Each of a transport robot's two drive wheels needs a core that joins its polyurethane tyre, 160 mm across and 40 mm wide, to the axle, which makes 400 a year. Measured outward from the tyre's mid-plane, the axle ends in a 56 mm flange that is 10 mm thick, with its face at 9 mm, a 25 mm pilot and six M6 threads on a 42 mm circle, while a suspension arm stands still at -22 mm. The wheel carries up to 540 N on level indoor concrete and a peak torque of 28.8 Nm, and a fitter must be able to take it off from the outside.

The axle flange lies inside the wheel's width, so the hub is a ring with a thin web set off-centre. The web runs from 9 to 15 mm, and the deep recess on its inner side, 126 mm in diameter, swallows the flange. The hub's inner edge then clears the arm by 2 mm.

Six M6 screws from outside hold it. At peak torque each has to pass on 28.8 / (0.021 x 6) = 229 N, which clamping friction does easily.

The tyre is moulded straight onto the rim. The rim rises from 140 mm at its edges to 146 mm in the middle, so the tyre cannot creep off sideways, and 7 mm of polyurethane remain over the middle. Nothing keys it against turning on the round rim, so a bond has to pass on the torque: the rim must be blasted and coated with a polyurethane bonding primer before moulding. At peak torque the bond bears 28 800 / (70 x 2 x pi x 70 x 40) = 0.023 N/mm2, which it holds many times over.

I turn it from 6061 in two chuckings and drill the bolt circle in a jig. All other surfaces are round, so a lathe makes them without special tools.

CAD program (CadQuery, mm):

```python
"""Hub."""

import cadquery as cq

WHEEL_W = 40
HUB_D = 140
HUB_WEB, HUB_RECESS, HUB_PILOT, HUB_PCD = (9, 15), 126, 25, 42
RIM = [(HUB_D, 0), (HUB_D, 4), (146, 7)]  # (diameter, depth from each face): a crown keys the tyre
CLEAR = {3: 3.4, 4: 4.5, 5: 5.5, 6: 6.6, 8: 9}


def turned(profile):
    """Revolves (diameter, z) points about z."""
    points = [(d / 2, z) for d, z in profile]
    return cq.Workplane("XZ").polyline(points).close().revolve(360, (0, 0), (0, 1))


def rim_line():
    return [*[(d, z - WHEEL_W / 2) for d, z in RIM], *[(d, WHEEL_W / 2 - z) for d, z in reversed(RIM)]]


half, (inner, outer) = WHEEL_W / 2, HUB_WEB
hub = turned([(HUB_PILOT + 1, inner), (HUB_RECESS, inner), (HUB_RECESS, 1 - half), (HUB_RECESS + 2, -half), *rim_line(),
              (HUB_RECESS, half), (HUB_RECESS - 2 * (half - outer), outer), (HUB_PILOT, outer), (HUB_PILOT, inner + 0.5)])
bolt_holes = (
    cq.Workplane("XY", origin=(0, 0, inner))
    .polarArray(HUB_PCD / 2, 0, 360, 6)
    .circle(CLEAR[6] / 2)
    .extrude(outer - inner)
)

result = hub.cut(bolt_holes)
```
